- Fixed half of a contactor's magnet. It attracts an armature over 4.5 mm, holds it against 156 N of spring force and must let go when the current stops.
- Datum, mm: z forward from the face that the armature meets; h along the armature, x across.
- Armature: 65 long in h, 24 wide in x, 8 thick.
- Coil: 750 turns, 0.55 A in pulses while holding.
- Its bobbin fills z 0.5 to 28 and reaches h ±22.7. The bore is 24.5 in x by 20.5 in h at its narrow end; the core enters from the front.
- A sponge pad, 20 × 60 × 3, lies on the core's front and should be squeezed by 1.
- Room in the cap: 66.7 in h at the core's front, 24.7 in x between two ribs, ceiling at z 40.
- 9,000 a year.

An E-shape puts the coil round the middle limb and returns the flux through both outer ones. Each outer limb carries half, so they are 10 mm wide and the middle one 20 mm. The yoke is 10 mm thick as well.

Holding takes little flux. The three faces have 40 × 24 = 960 mm², and 156 N over that area needs about 0.64 T, far from saturation.

The middle limb ends 0.2 mm short of the outer ones. This gap stays open when the armature is seated and weakens the magnetism left after switching off, so that the armature drops out.

The holding current is pulsed, and solid steel would carry eddy currents. The core is therefore a 24 mm stack of 48 stamped laminations of M400-50A, interlocked in the die, all with one outline.

At 66 mm long and 38 mm high it leaves 2 mm below the cap's ceiling, which squeezes the 3 mm pad by 1 mm.

CAD program (FreeCAD, mm):

```python
"""Core."""

import FreeCAD as App
import Part
from FreeCAD import Vector

RESIDUAL_GAP = 0.2
CORE_L = 66
STACK = 24
LIMB = 10
WINDOW = (13, 28)

core = Part.makeBox(STACK, CORE_L, WINDOW[1] + LIMB, Vector(-STACK / 2, -CORE_L / 2, 0))
windows = [
    Part.makeBox(STACK, WINDOW[0], WINDOW[1], Vector(-STACK / 2, y, 0))
    for y in (-LIMB - WINDOW[0], LIMB)
]
core = core.cut(windows)
# the middle limb stays clear, so that the armature drops out
core = core.cut(Part.makeBox(STACK, 2 * LIMB, RESIDUAL_GAP, Vector(-STACK / 2, -LIMB, 0)))

result = core.removeSplitter()
Part.show(result)
```
